The last gear of a small servo and the shaft that turns the user's horn. Heights are from the lower bearing's upper face, mm.

- Bearings: 5 x 8 x 2 below zero; 6 x 10 x 2.5 with its underside at 9.55. Inner rings are 6 and 7 across outside. The shaft is located both ways.
- Driving pinion: 9 teeth, module 0.4, pressure angle 25°, root 3.0, hardened, teeth from 5.1 to 9.4, at 7.9 centres. Ratio 31:9.
- Wheels 10 across on the pinion's axis, up to 5.1, are fitted after the shaft.
- Case: 13.4 wide inside; its outer face is at 12.9, with a 6.3 hole.
- Horn: standard 25 teeth, 5.95 across, M3 centre screw.
- A sensor part with a 1.94 x 2.5 spigot fits the lower end.
- Peak 1.47 N m, both ways.
- Must not rust indoors. 3,000 a year.

At the peak the teeth press with 1.47 N m / 5.62 mm = 262 N, so gear and shaft are one piece of 16MnCr5. It is turned and hobbed, then its teeth are case-hardened, its journals ground and the whole nickel-plated.

The wheel has 31 teeth over a 4 mm face. At 12.6 mm across it clears the case by 0.4 mm a side. Shoulders meet only the inner rings: 7 mm across at the top, a 5.5 mm collar at the bottom. The collar also passes the 10 mm wheels by 7.9 - 5 - 2.75 = 0.15 mm. Small undercuts let the grinding wheel run out.

The spline is cut by punches from the end. They run out in a groove 4.7 mm across and 1.1 mm long, just inside the case's outer face. With the M3 hole through it, the groove sees 1,470 / 17 = 86 MPa in torsion.

A 2 mm hole, 3.6 mm deep, takes the spigot.

CAD program (FreeCAD, mm):

```python
"""Output gear. The heights below count from the underside of the case, 16.6 under the brief's zero; the solid's origin is 5.4 above that zero."""

import FreeCAD as App
import Part
from FreeCAD import Vector
from math import acos, cos, degrees, pi, radians, sin, tan


def polar(radius, angle, z=0):
    return Vector(radius * cos(radians(angle)), radius * sin(radians(angle)), z)


LEAD_IN = 0.3
# module, pinion, wheel, centres, pinion_tip_d, face, backlash
MESHES = (
    (0.3, 8, 28, 5.3, 3.2, 0.8, 0.04),
    (0.3, 9, 33, 6.2, 3.5, 1, 0.04),
    (0.3, 12, 30, 6.2, 4.4, 0.9, 0.04),
    (0.3, 9, 33, 6.2, 3.5, 2.1, 0.03),
    (0.4, 9, 31, 7.9, 4.7, 4, 0.025),  # at stall 2290 MPa on the flanks, at rated torque 1150
)
PRESSURE_ANGLE, SHIFT = 25, 0.5  # pinions are shifted out and topped; wheels are shifted in as far as the centres ask
FACES = [mesh[5] for mesh in MESHES]
WHEEL_GAP = 0.3
TOOTH_CHAMFER = 0.1
HUB_H = 0.1


def involute(angle):
    return tan(angle) - angle


def wheel_teeth(mesh):
    """Module, count, shift, thinning, root_d and tip_d of the mesh's wheel."""
    module, pinion, wheel, centres, pinion_tip_d, face, backlash = mesh
    alpha, half_sum = radians(PRESSURE_ANGLE), (pinion + wheel) / 2
    working_angle = acos(module * half_sum * cos(alpha) / centres)
    shift = half_sum * (involute(working_angle) - involute(alpha)) / tan(alpha) - SHIFT
    pinion_root_d = module * (pinion + 2 * SHIFT - 2.5)
    tip_d = 2 * centres - pinion_root_d - module / 2
    return module, wheel, shift, backlash / 2, module * (wheel + 2 * shift - 2.5), tip_d


OUTPUT_TEETH = wheel_teeth(MESHES[-1])
BUSH_FLANGE_H = 0.2
RECESS_Z = 15.7
WHEEL_Z = [RECESS_Z + BUSH_FLANGE_H + HUB_H + sum(FACES[:k]) + k * WHEEL_GAP for k in range(5)]
SPLINE_TEETH, SPLINE_D, SPLINE_ROOT_D, SPLINE_LAND = 25, 5.95, 5.3, 0.1
SPLINE_TOP, SPLINE_CHAMFER = 33.9, (0.4, 0.6)
HORN_SCREW_D = 3
HORN_SINK_D = 3.4
HORN_HOLE_DEPTH = 6.5
UPPER_BEARING, LOWER_BEARING = (6, 10, 2.5), (5, 8, 2)  # MR106 and MR85: bore, outside, width
UPPER_SHOULDER_D, SHOULDER_H, SHANK_D, SHANK_FILLET = 7, 0.15, 5, 0.5
COLLAR_D, COLLAR_H = 5.5, 0.3  # stands on the lower bearing; the wheels 10 across pass it on their way in
SPLINE_Z, NECK_D, NECK_L = 29.4, 4.7, 1.1  # the spline's punches run out, and drop their chips, in a groove just inside the case's outer face
UNDERCUT = 0.2
UNDERCUT_L = 0.5
UPPER_BEARING_Z = WHEEL_Z[4] + FACES[4] + SHOULDER_H
LOWER_BEARING_Z, SHAFT_END_Z = 14.6, 14.3
COLLAR_Z = LOWER_BEARING_Z + LOWER_BEARING[2]
NECK_Z = SPLINE_Z - NECK_L
SPIGOT_HOLE_D = 2
SPIGOT_HOLE_L = 3.6


def tooth_half_angle(teeth, radius):
    """Half the angle that an involute tooth spans at this radius; radial under the base circle."""
    module, count, shift, thinning, root_d, tip_d = teeth
    alpha, pitch_r = radians(PRESSURE_ANGLE), module * count / 2
    roll = acos(min(1, pitch_r * cos(alpha) / radius))
    thickness = module * (pi / 2 + 2 * shift * tan(alpha)) - thinning
    return degrees(thickness / (2 * pitch_r) + involute(alpha) - involute(roll))


def tooth_gaps(teeth, height):
    """The gaps, with round roots, of a spur gear that has a tooth on +X."""
    module, count, shift, thinning, root_d, tip_d = teeth
    root_r, out_r = root_d / 2, tip_d / 2 + 0.02
    start_r = max(module * count / 2 * cos(radians(PRESSURE_ANGLE)), root_r + module / 3)
    flank = [polar(r, 180 / count - tooth_half_angle(teeth, r)) for r in (start_r, (2 * start_r + out_r) / 3, out_r)]
    other = [Vector(p.x, -p.y, 0) for p in flank]
    outside = Vector(out_r + module, 0, 0)
    outline = [
        Part.Arc(other[0], Vector(root_r, 0, 0), flank[0]),
        Part.Arc(*flank),
        Part.LineSegment(flank[-1], outside),
        Part.LineSegment(outside, other[-1]),
        Part.Arc(*other[::-1]),
    ]
    gap = Part.Face(Part.Wire([curve.toShape() for curve in outline])).extrude(Vector(0, 0, height))
    return [gap.rotated(Vector(0, 0, 0), Vector(0, 0, 1), (k + 0.5) * 360 / count) for k in range(count)]


def turned(profile):
    """The half section through points (diameter, height), revolved about Z."""
    points = [Vector(d / 2, 0, z) for d, z in profile]
    section = Part.Face(Part.makePolygon(points + points[:1]))
    return section.revolve(Vector(0, 0, 0), Vector(0, 0, 1), 360)


def output_blank():
    """From the shaft's lower end up; the piece's origin is the middle of the wheel's underside."""
    low, up, tip_d, c = LOWER_BEARING[0], UPPER_BEARING[0], OUTPUT_TEETH[-1], TOOTH_CHAMFER
    wheel_z, wheel_top = WHEEL_Z[4], WHEEL_Z[4] + FACES[4]
    profile = [
        (low - 2 * LEAD_IN, SHAFT_END_Z), (low, SHAFT_END_Z + LEAD_IN), (low, COLLAR_Z - UNDERCUT_L), (low - UNDERCUT, COLLAR_Z - UNDERCUT_L), (low - UNDERCUT, COLLAR_Z),
        (COLLAR_D, COLLAR_Z), (COLLAR_D, COLLAR_Z + COLLAR_H), (SHANK_D, COLLAR_Z + 2 * COLLAR_H), (SHANK_D, wheel_z),
        (tip_d - 2 * c, wheel_z), (tip_d, wheel_z + c), (tip_d, wheel_top - c), (tip_d - 2 * c, wheel_top),
        (UPPER_SHOULDER_D + 2 * SHOULDER_H, wheel_top), (UPPER_SHOULDER_D, UPPER_BEARING_Z),
        (up - UNDERCUT, UPPER_BEARING_Z), (up - UNDERCUT, UPPER_BEARING_Z + UNDERCUT_L), (up, UPPER_BEARING_Z + UNDERCUT_L), (up, NECK_Z),
        (NECK_D, NECK_Z), (NECK_D, SPLINE_Z), (SPLINE_D, SPLINE_Z),
        (SPLINE_D, SPLINE_TOP - SPLINE_CHAMFER[1]), (SPLINE_D - 2 * SPLINE_CHAMFER[0], SPLINE_TOP),
    ]
    return [(d, z - wheel_z) for d, z in profile]


def spline_groove():
    """One vee between two teeth, on +X: (radius, angle) from tip to tip."""
    tip, root = 180 / SPLINE_TEETH - degrees(SPLINE_LAND / SPLINE_D), degrees(SPLINE_LAND / SPLINE_ROOT_D)
    out_r = SPLINE_D / 2 + 0.01
    return [(out_r, -tip), (SPLINE_ROOT_D / 2, -root), (SPLINE_ROOT_D / 2, root), (out_r, tip)]


blank = output_blank()
bottom, top = blank[0][1], blank[-1][1]
spigot_hole = [
    (0, bottom + SPIGOT_HOLE_L), (SPIGOT_HOLE_D, bottom + SPIGOT_HOLE_L),
    (SPIGOT_HOLE_D, bottom + LEAD_IN), (SPIGOT_HOLE_D + 2 * LEAD_IN, bottom),
]
horn_hole = [
    (HORN_SINK_D, top), (HORN_SCREW_D, top - (HORN_SINK_D - HORN_SCREW_D) / 2),
    (HORN_SCREW_D, top - HORN_HOLE_DEPTH), (0, top - HORN_HOLE_DEPTH),
]
gear = turned(spigot_hole + blank + horn_hole)
# two spline pitches round, the seam falls in a gap of the wheel and in a groove of the spline
gear = gear.rotated(Vector(0, 0, 0), Vector(0, 0, 1), 2 * 360 / SPLINE_TEETH)
shank_edge = [
    e for e in gear.Edges
    if isinstance(e.Curve, Part.Circle) and abs(e.Curve.Radius - SHANK_D / 2) < 1e-4 and abs(e.Curve.Center.z) < 1e-4
]
gear = gear.makeFillet(SHANK_FILLET, shank_edge)
gear = gear.cut(tooth_gaps(OUTPUT_TEETH, FACES[4]))

spline_z = SPLINE_Z - WHEEL_Z[4]
corners = [polar(r, angle, spline_z) for r, angle in spline_groove()] + [Vector(SPLINE_D, 0, spline_z)]
groove = Part.Face(Part.makePolygon(corners + corners[:1])).extrude(Vector(0, 0, SPLINE_TOP - SPLINE_Z))
gear = gear.cut([groove.rotated(Vector(0, 0, 0), Vector(0, 0, 1), k * 360 / SPLINE_TEETH) for k in range(SPLINE_TEETH)])

result = gear
Part.show(result)
```
